6,000 a year are needed of the rod that drives the load in an air cylinder and also carries the male half of the joint through the piston. All positions are from its outer end. There it takes an M10 x 1.5 screw, 15 mm deep, and a 17 mm spanner. It slides in a 20 mm H7 bushing and a rod seal whose lip is 19.4 mm when free; with the rod fully in, the seal's wiping edge comes to 9.6 mm. The piston's web, bored 14 mm, lies from 58.5 to 67 mm. Beyond it the mating rod has a 14 mm socket to 71 mm, then an M12 x 1.25 thread to 88 mm, in a hole that runs on to 90 mm. The joint is tightened to 30 N m; the air adds 1,649 N, push or pull.

A seal and a bronze bushing both run on this rod, so it is C45 steel, ground to 19.92 mm and hard chromed 0.02 mm thick to reach 20 f8, then polished.

The end tapers to 18 mm at 30°, which slips under the seal's free lip. The spanner flats are 7.3 mm long and their run-out ends at 8.8 mm, so the wiping edge stays 0.8 mm clear of it. The M10 thread is cut 2.5 mm deeper than the 15 mm asked, for the tap's lead.

The shank stops at 58.5 mm in a shoulder that bears on the web. A 13.96 mm spigot, 11.5 mm long, passes through and enters the socket by 3 mm, which lines up the two rods. A 10.2 mm neck gives the thread a clean run-out. It is the weakest section: 30 N m clamps with about 12,500 N, and with all of the air's pull (12,500 + 1,649) / 81.7 = 173 MPa. About half the torque, 15 N m, also twists the neck: 16 x 15,000 / (π x 10.2³) = 72 MPa of shear. Together they make √(173² + 3 x 72²) = 213 MPa, and C45 yields at about 305 MPa even when only normalised, so the neck holds. The stud engages over 12.5 mm.

The part in build123d (millimetres):

```python
"""Rod A."""

import math
from build123d import *

STROKE = 25
ROD_D = 20
BODY_L = 50.5 + STROKE
RING_DEPTH = 5.5  # the groove's inner wall, level with the collar's outer face
LEAD_IN = 30  # degrees, wherever a seal is pushed in or on
LEAD_IN_SLOPE = 2 * math.tan(math.radians(LEAD_IN))  # on the diameter
TAP_LEAD = 2.5  # a bottoming tap's tip runs so far ahead of the full thread
COLLAR_L = 9
EDGE = 0.3  # broken edges
CHAMFER = 0.5  # lead-ins
COLLAR_DEPTH = RING_DEPTH + COLLAR_L
PISTON_L = BODY_L - 2 * COLLAR_DEPTH - STROKE
RECESS_A = 11
RECESS_B = 2
ROD_OUT = 8  # beyond the body, when drawn in
ROD_CHROME = 0.02
ROD_GROUND_D = ROD_D - 0.04 - 2 * ROD_CHROME  # 20 f8 and Ra 0.2 once it is plated and polished
ROD_END_D = 18
ROD_TAPER_L = (ROD_GROUND_D - ROD_END_D) / LEAD_IN_SLOPE
FLATS = 17  # for a 17 mm spanner
FLAT_L = 7.3  # under pressure the run-out stops 0.8 short of the wiping edge, 0.4 at the limits of rings and grooves
END_THREAD = 10  # M10 x 1.5, ISO 261, for the load
END_PITCH = 1.5
END_THREAD_L = 15 + TAP_LEAD
END_DRILL_L = 20
END_CSK = 10.6
DRILL_POINT = 140
ROD_A_L = ROD_OUT + COLLAR_DEPTH + STROKE + RECESS_A
SPIGOT_D = 14
SPIGOT_PLAY = 0.04
SPIGOT_L = PISTON_L - RECESS_A - RECESS_B + 3  # through the piston's web and into rod B
JOINT_THREAD = 12  # M12 x 1.25
NECK_D = 10.2
NECK_L = 2.5
STUD_L = 13.5
STUD_CHAMFER = 1
ROD_A_TIP = ROD_A_L + SPIGOT_L + NECK_L + STUD_L


def half_section(*corners):
    """A face to revolve about z, from (diameter, z) corners."""
    with BuildSketch(Plane.XZ, mode=Mode.PRIVATE) as section:
        with BuildLine():
            Polyline(*[(d / 2, z) for d, z in corners], close=True)
        make_face()
    return section.sketch


def tapped_hole(mouth, thread, thread_l, drill, drill_l):
    """The half section of a countersunk, blind tapped hole that runs from z = 0 along +z."""
    cone = drill / 2 / math.tan(math.radians(DRILL_POINT / 2))
    return half_section((0, 0), (mouth, 0), (thread, (mouth - thread) / 2), (thread, thread_l), (drill, thread_l), (drill, drill_l), (0, drill_l + cone))


def rod_blank(length):
    """What both rods share: the ground shank, and the outer end with its lead-in, flats and thread."""
    run_out = (ROD_D - FLATS) / 2
    with BuildPart(mode=Mode.PRIVATE) as rod:
        revolve(half_section((0, 0), (ROD_END_D, 0), (ROD_GROUND_D, ROD_TAPER_L), (ROD_GROUND_D, length - EDGE), (ROD_GROUND_D - 2 * EDGE, length), (0, length)), Axis.Z)
        revolve(tapped_hole(END_CSK, END_THREAD, END_THREAD_L, END_THREAD - END_PITCH, END_DRILL_L), Axis.Z, mode=Mode.SUBTRACT)
        with BuildSketch(Plane.YZ):
            Polygon((FLATS / 2, 0), (ROD_D / 2, 0), (ROD_D / 2, FLAT_L + run_out), (FLATS / 2, FLAT_L), align=None)
            mirror(about=Plane.YZ)
        extrude(amount=ROD_D / 2, both=True, mode=Mode.SUBTRACT)
    return rod.part


spigot, neck = SPIGOT_D - SPIGOT_PLAY, ROD_A_L + SPIGOT_L
stud = half_section(
    (0, ROD_A_L), (spigot, ROD_A_L), (spigot, neck - CHAMFER), (spigot - 2 * CHAMFER, neck), (NECK_D, neck), (NECK_D, neck + NECK_L),
    (JOINT_THREAD, neck + NECK_L), (JOINT_THREAD, ROD_A_TIP - STUD_CHAMFER), (JOINT_THREAD - 2 * STUD_CHAMFER, ROD_A_TIP), (0, ROD_A_TIP))
blank = rod_blank(ROD_A_L)
with BuildPart() as rod:
    add(blank)
    revolve(stud, Axis.Z)

result = rod.part
```
